- Needed: a holder that ties a small gearmotor to its seat. A robot vacuum uses three, so 600,000 a year.
- The gearmotor's body is 12 mm wide and 10 mm high, and lies flat on a seat at height 0.
- Two plastic bosses stand beside it, 10 mm either side of its axis. They are 2.7 mm high and take 2.2 mm thread-forming screws from above.
- The motor's shaft gives up to 0.25 N m in either direction, and the body must neither rock nor turn.
- Two of the three motors turn a crank of 9 mm throw. Its load, up to 0.25 N m / 9 mm = 28 N, presses the shaft down 9 mm ahead of the motor's face. The seat begins 7 mm behind that face, and the screws stand 13 mm behind it.
- Two of the three ride on moving parts; all see damp air.
- Assembly is by hand from above, with no adjustment.

Torque tries to roll the motor over one edge of its body. The far screw resists at 16 mm from that edge, so it sees 0.25 N m / 16 mm = 16 N, which a 2.2 mm screw in plastic can hold.

A crank loads the screws more. It tips the motor nose down over the seat's front edge, 16 mm behind the load and 6 mm ahead of the screws: 28 N x 16 mm / 6 mm = 75 N, or 37 N on each screw. Over 3 mm of full thread that is 37 N / (3.14 x 2.2 mm x 3 mm) = 2 MPa of shear, which the plastic holds too.

The clamp is a bridge with two ears. Its channel is 12.2 mm wide at the mouth and tapers to 12.05 mm under the bridge, so it centres the 12 mm body as it goes down. That leaves 0.05 mm of play: the squeeze from above holds the motor, not the fit of the sides. The bridge over the motor is 2 mm thick and the ears 1.8 mm.

With the bridge resting on the motor, the ears' undersides stand at 3 mm and the bosses end at 2.7 mm. The screws pull the ears through that 0.3 mm gap, so the motor is always squeezed and nobody has to judge how tight. PA6-GF30 is stiff enough to hold that squeeze with thin ears. The mould parts under the ears and needs no slide.

CAD program (build123d, mm):

```python
"""Motor clamp. Draws an N20 gearmotor down onto its seat at z = 0."""

from math import acos, atan2, cos, degrees, dist, radians, sin, tan
from build123d import *

THIN = 1.8
DRAFT = 0.6
ROUND_DRAFT = 0.7
SMALL_CLEAR = 2.4
SIDES = (-1, 1)  # the two ears, along x
CLAMP_EARS = 10
CLAMP_RISE = 3


def polar(r, angle, centre=(0, 0)):
    return (centre[0] + r * cos(radians(angle)), centre[1] + r * sin(radians(angle)))


def bearing_to(a, b):
    return degrees(atan2(b[1] - a[1], b[0] - a[0]))


FRAMES = {"Z": (Plane.XY, 1), "Y": (Plane.XZ, -1), "X": (Plane.YZ, 1)}


def poly(*corners):
    """A polygon; a third number rounds that corner."""
    ends = []
    for before, corner, after in zip(corners[-1:] + corners, corners, corners[1:] + corners[:1]):
        here, r = Vector(corner[:2]), corner[2] if len(corner) > 2 else 0
        back, on = (Vector(before[:2]) - here).normalized(), (Vector(after[:2]) - here).normalized()
        half = radians(back.get_angle(on)) / 2
        ends.append([here + back * (r / tan(half)), here + (back + on).normalized() * (r / sin(half) - r), here + on * (r / tan(half))] if r else [here])
    arcs = [Edge.make_three_point_arc(*end) for end in ends if len(end) == 3]
    lines = [Edge.make_line(a[-1], b[0]) for a, b in zip(ends, ends[1:] + ends[:1]) if (a[-1] - b[0]).length > 1e-5]
    return outline(lines + arcs)


def outline(edges):
    face = Face(Wire(edges))
    return face if face.normal_at().Z > 0 else -face


def rect(x0, x1, y0, y1, r=0, grow=0):
    (x0, x1), (y0, y1) = sorted((x0, x1)), sorted((y0, y1))
    return poly((x0 - grow, y0 - grow, r), (x1 + grow, y0 - grow, r), (x1 + grow, y1 + grow, r), (x0 - grow, y1 + grow, r))


def patch(at, length, width, r=0, angle=0):
    return Pos(*at) * Rot(0, 0, angle) * rect(-length / 2, length / 2, -width / 2, width / 2, r)


def disc(at, d):
    return Pos(*at[:2]) * Face(Wire.make_circle(d / 2))


def discs(places, d):
    return [disc(at, d) for at in places]


def belt(*circles):
    """The outline of a belt round circles (x, y, r), listed anticlockwise."""
    ways = [bearing_to(a, b) - degrees(acos((a[2] - b[2]) / dist(a[:2], b[:2]))) for a, b in zip(circles, circles[1:] + circles[:1])]
    edges = []
    for c, after, start, end in zip(circles, circles[1:] + circles[:1], ways[-1:] + ways, ways):
        edges.append(Edge.make_three_point_arc(*(polar(c[2], a, c) for a in (start, start + (end - start) % 360 / 2, end))))
        edges.append(Edge.make_line(polar(c[2], end, c), polar(after[2], end, after)))
    return outline(edges)


def slot(a, b, width):
    return belt((*a[:2], width / 2), (*b[:2], width / 2))


def prism(sketch, start, end, axis="Z", draft=DRAFT):
    """A sketch drawn from start to end along an axis; it narrows by the draft on its way."""
    frame, way = FRAMES[axis]
    along, solids = Vector(0, 0, way * (end - start)), []
    for face in (face for part in (sketch if isinstance(sketch, list) else [sketch]) for face in part.faces()):
        solid = Solid.extrude(face, along)
        if draft:
            walls = [f for f in solid.faces() if abs(f.normal_at().Z) < 0.5]
            solid = solid.draft(walls, Plane((0, 0, 0), z_dir=along), draft * (ROUND_DRAFT / DRAFT if len(walls) == 1 else 1))
        solids.append(frame.offset(way * start) * solid)
    return solids


def pad(sketch, start, end, axis="Z", draft=DRAFT):
    add(prism(sketch, start, end, axis, draft))


def pocket(sketch, start, end, axis="Z", draft=DRAFT):
    add(prism(sketch, start, end, axis, draft), mode=Mode.SUBTRACT)


def block(sketch, start, end, axis="Z"):
    pad(sketch, start, end, axis, 0)


def through(sketch, start, end, axis="Z"):
    pocket(sketch, start, end, axis, 0)


def holes(places, d, start, end, axis="Z"):
    through(discs(places, d), start, end, axis)


ears = [(side * CLAMP_EARS, 0) for side in SIDES]
with BuildPart() as clamp:
    block(slot(*ears, 6), CLAMP_RISE, CLAMP_RISE + THIN)
    pad(patch((0, 0), 15.6, 14), CLAMP_RISE, 12)
    pocket(patch((0, 0), 12.2, 16), CLAMP_RISE, 10)
    holes(ears, SMALL_CLEAR, CLAMP_RISE, CLAMP_RISE + THIN)

result = clamp.part
```
